- This piece mounts a robot arm on a workshop table, and must take two larger arms as well. 200 a year.
- Datum: centre of the top face, angles from the x axis.
- Table below: four M8 threads on a 230 mm circle at -15°, 75°, 165° and 255°. M8 x 25 socket screws should enter them by 12 mm.
- Arm above: six M10 x 35 screws on a 190 mm circle, from 30° in steps of 60°. Foot and washer take up 17 mm of their length. Two 6 x 12 mm dowels at 0° and 120° on the same circle stand out by half.
- Larger arms, same six angles: M10 on a 234 mm circle, M12 on a 268 mm circle. Their feet may cover the table screws.
- Load: 480 N m tipping, at worst.
- Room on the table: a 370 mm circle. Splashes; hands touch the rim.

Every pattern is flat and round, so the piece is a disc milled from 6061 plate and anodised against splashes.

The M10 screws have 35 - 17 = 18 mm left to engage. A thickness of 22 mm gives them 1.8 diameters of aluminium thread and 4 mm to spare. The M8 heads sit in wells 9 mm deep, 1 mm below the top, so a larger foot can stand over them. That leaves 13 mm under each head, and the 25 mm screw enters the table by 12 mm. Under the worst tipping load, one table screw takes about 4 × 480 / (4 × 0.23) = 2.1 kN.

A diameter of 328 mm leaves 24 mm of metal outside the M12 threads and stays within the room. The dowel holes are reamed 6 mm deep and blind. The top rim has a 1 mm chamfer, and the lower rim is broken 0.3 mm for hands.

CAD program (CadQuery, mm):

```python
"""Adapter plate. The origin is the centre of the underside; the top face, the brief's datum, lies at z = 22."""

import math
import cadquery as cq

BREAK = 0.3  # off the edges that a hand meets
CLEAR = {2: 2.4, 2.5: 2.9, 3: 3.4, 4: 4.5, 5: 5.5, 6: 6.6, 8: 9, 10: 11}
DRILL_POINT = 118
PLATE_D, PLATE_T, PLATE_EDGE = 328, 22, 1
PLATE_PATTERNS = ((234, 10), (268, 12))  # circle and thread, for larger arms
TABLE_PCD = 230
TABLE_M = 8
TABLE_TURN = -15
TABLE_WELL = (15, 9)
FOOT_PCD = 190
FOOT_M = 10
FOOT_N = 6
FOOT_TURN = 30
FOOT_DOWEL_D, FOOT_DOWEL_L, FOOT_DOWEL_TURNS = 6, 12, (0, 120)


def tan(degrees):
    return math.tan(math.radians(degrees))


def top(plate):
    return plate.faces(">Z").workplane(origin=(0, 0, 0))


def dowel_cutter():
    """A blind reamed hole with its drilled end; the mouth lies at z = 0."""
    depth = FOOT_DOWEL_L / 2
    drill_r = (FOOT_DOWEL_D - 0.2) / 2
    drill_depth = depth + 1
    point = drill_depth + drill_r / tan(DRILL_POINT / 2)
    return (
        cq.Workplane("XZ")
        .polyline([
            (0, 1),
            (FOOT_DOWEL_D / 2, 1),
            (FOOT_DOWEL_D / 2, -depth),
            (drill_r, -depth),
            (drill_r, -drill_depth),
            (0, -point),
        ])
        .close()
        .revolve(360, (0, 0), (0, 1))
    )


def make_adapter_plate():
    plate = (
        cq.Workplane("XY")
        .circle(PLATE_D / 2)
        .extrude(PLATE_T)
        .faces(">Z").edges().chamfer(PLATE_EDGE)
        .faces("<Z").edges().chamfer(BREAK)
    )

    # table screws
    plate = (
        top(plate)
        .polarArray(TABLE_PCD / 2, TABLE_TURN, 360, 4)
        .cboreHole(CLEAR[TABLE_M], *TABLE_WELL)
    )

    # circles for larger arms
    for pcd, m in PLATE_PATTERNS:
        plate = top(plate).polarArray(pcd / 2, FOOT_TURN, 360, FOOT_N).hole(m)

    # break the mouths of the wells and of the larger circles
    plate = (
        plate.faces(">Z").edges()
        .filter(lambda e: e.radius() < PLATE_D / 4)
        .chamfer(BREAK)
    )

    # foot screws
    plate = top(plate).polarArray(FOOT_PCD / 2, FOOT_TURN, 360, FOOT_N).hole(FOOT_M)

    # foot dowels
    dowel = dowel_cutter().translate((FOOT_PCD / 2, 0, PLATE_T))
    for turn in FOOT_DOWEL_TURNS:
        plate = plate.cut(dowel.rotate((0, 0, 0), (0, 0, 1), turn))
    return plate


result = make_adapter_plate()
```
